In a riveting spindle this piece turns a planetary roller nut and passes its thrust to the bearings: 66 kN rearwards, 72 N m, 1,200 rpm. Heights count from its rear end. A hexagon shaft of 17 mm across flats drives it from the rear and reaches 20 mm in. A locknut M35 × 1.5 with a tab washer holds the bearing stack; the two lie at 3.75 to 13 mm, and the tab, 5.8 mm wide, reaches 2.3 mm deep into the thread. Two needle bearings for a 35 mm shaft run at 73 to 93 and 107 to 127 mm, without inner rings. A thrust bearing of 35 × 62 mm bears at 147 mm. The roller nut, 52 mm across, stands on a 6 mm ring at 162 mm and ends at 246 mm; its keyway, 7 mm wide, and its grease hole lie at 207 mm. The screw's tail, 28 mm thick, draws back to 28 mm, and at 26 mm must find a stop. All this turns in a 78 mm bore. Yearly need: 400.

The thrust should go straight from nut to bearing, so the housing has a wide head with a ring-shaped floor 15 mm thick between them. After their chamfers, stop ring and bearing washer overlap from 36 to 50.3 mm, about 970 mm², and 66 kN gives 68 MPa.

The narrow end carries no setting force, only torque, the locknut's pull and the stop. It can be hollow, 35 mm outside and 29 mm inside, and the retracted screw disappears into it. At 72 N m the shear there is 16 MPa. The bore ends at 26 mm and its floor is the stop.

Round the nut the wall is 2.5 mm behind and 3.5 mm in front of a band of 62 mm at its middle. The band gives 5 mm of thread to the M10 dog screw that keys the nut and to the grease nipple opposite. A circlip groove of 55 mm retains the nut.

The piece is turned from 42CrMo4 and the hexagon is broached. Needles run on the steel itself, so their tracks are induction-hardened and ground.

The model, in FreeCAD:

```python
"""Nut housing. Its rear end lies on z = 0.
Names that end in _Z are heights in the whole spindle, where that end lies at 92."""

import math
import FreeCAD as App
import Part
from FreeCAD import Vector

EDGE = 0.5
NIPPLE_THREAD = 6
RAM_HEX = 17
JOURNAL_D, SPINDLE_Z, SPINDLE_THREAD_END_Z, SPINDLE_HEX_END_Z, SPINDLE_BORE = 35, 92, 105.5, 118, 29
SPINDLE_HEAD_D, SPINDLE_HEAD_Z, SPINDLE_WAIST_D, SPINDLE_BAND_W, SPINDLE_SHELL_D, SPINDLE_END_Z = 62, 239, 57, 16, 59, 345
NUT_D = 52
NUT_Z = 260
NUT_L = 78
NUT_MIDDLE_Z = NUT_Z + NUT_L / 2
CIRCLIP_GROOVE_D, CIRCLIP_GROOVE_W = 55, 2.15  # DIN 472 52 x 2
DOG_THREAD = 10
TAB_W = 6
TAB_DEPTH = 2.5
STOP_RING_T = 6
STOP_RING_Z = NUT_Z - STOP_RING_T


def contour(start, rows, way=1):
    """Corners (diameter, height over start) of a turned outside, or with way=-1 of a bore.
    A row is (diameter, the height where it ends), and may add the chamfers at its two ends."""
    points, z = [], start
    for k, row in enumerate(rows):
        d, end = row[:2]
        before = way * (d - rows[k - 1][0]) / 2 if k else math.inf
        after = way * (d - rows[k + 1][0]) / 2 if k + 1 < len(rows) else math.inf
        sizes = row[2:] or (EDGE, EDGE)
        a, b = (min(size, step) if step > 0.1 else 0 for size, step in zip(sizes, (before, after)))
        points += [(d - 2 * way * a, z), (d, z + a), (d, end - b), (d - 2 * way * b, end)]
        z = end
    points = [(round(d, 3), round(z - start, 3)) for d, z in points]
    return [p for k, p in enumerate(points) if not k or p != points[k - 1]]


def turning(start, outside, inside):
    """The outside and the bore of a turned piece whose own origin lies at the height start."""
    return contour(start, outside), contour(start, inside, -1)


def half_section(shape):
    """The face that a turned piece is revolved from."""
    outside, inside = shape
    points = [Vector(d / 2, 0, z) for d, z in outside + inside[::-1]]
    return Part.Face(Part.makePolygon(points + points[:1]))


def hexagon(flats):
    radius = flats / 2 / math.cos(math.radians(30))
    points = [Vector(radius * math.cos(math.radians(60 * k)), radius * math.sin(math.radians(60 * k)), 0) for k in range(6)]
    return Part.Face(Part.makePolygon(points + points[:1]))


CIRCLIP_Z = NUT_Z + NUT_L
# The bore starts narrower than the hexagon, which opens it; its long chamfer is the hexagon's lead-in, 2 deep at the flats.
NUT_HOUSING = turning(
    SPINDLE_Z,
    [(JOURNAL_D, SPINDLE_THREAD_END_Z, 1, 0), (JOURNAL_D - 0.01, SPINDLE_HEAD_Z - 8), (JOURNAL_D + 0.01, SPINDLE_HEAD_Z - 2, 0, 0), (JOURNAL_D - 0.8, SPINDLE_HEAD_Z),
     (SPINDLE_HEAD_D, NUT_Z), (SPINDLE_WAIST_D, NUT_MIDDLE_Z - SPINDLE_BAND_W / 2), (SPINDLE_HEAD_D, NUT_MIDDLE_Z + SPINDLE_BAND_W / 2), (SPINDLE_SHELL_D, SPINDLE_END_Z)],
    [(RAM_HEX - 4, SPINDLE_HEX_END_Z, 2 + 2, 0), (SPINDLE_BORE, STOP_RING_Z, 0, 0), (NUT_D, CIRCLIP_Z, 0, 0), (CIRCLIP_GROOVE_D, CIRCLIP_Z + CIRCLIP_GROOVE_W), (NUT_D, SPINDLE_END_Z, 0, 1)])


def tab_slot():
    """The slot's outline, open at the rear end and round at the front."""
    x, r = JOURNAL_D / 2 - TAB_DEPTH, TAB_W / 2
    low, high = -TAB_W, SPINDLE_THREAD_END_Z + 3 - SPINDLE_Z
    a, b = Vector(x, -r, low), Vector(x, r, low)
    c, d = Vector(x, r, high - r), Vector(x, -r, high - r)
    return Part.Face(Part.Wire([
        Part.LineSegment(a, b).toShape(),
        Part.LineSegment(b, c).toShape(),
        Part.Arc(c, Vector(x, 0, high), d).toShape(),
        Part.LineSegment(d, a).toShape(),
    ]))


housing = half_section(NUT_HOUSING).revolve(Vector(0, 0, 0), Vector(0, 0, 1), 360)
# The hexagon runs 1 into the wider bore, the slot well out of the journal
housing = housing.cut(hexagon(RAM_HEX).extrude(Vector(0, 0, SPINDLE_HEX_END_Z - SPINDLE_Z + 1)))
housing = housing.cut(tab_slot().extrude(Vector(2 * TAB_DEPTH, 0, 0)))
for side, d in ((1, DOG_THREAD), (-1, NIPPLE_THREAD)):
    housing = housing.cut(Part.makeCylinder(d / 2, SPINDLE_HEAD_D, Vector(0, 0, NUT_MIDDLE_Z - SPINDLE_Z), Vector(side, 0, 0)))

result = housing.removeSplitter()
Part.show(result)
```
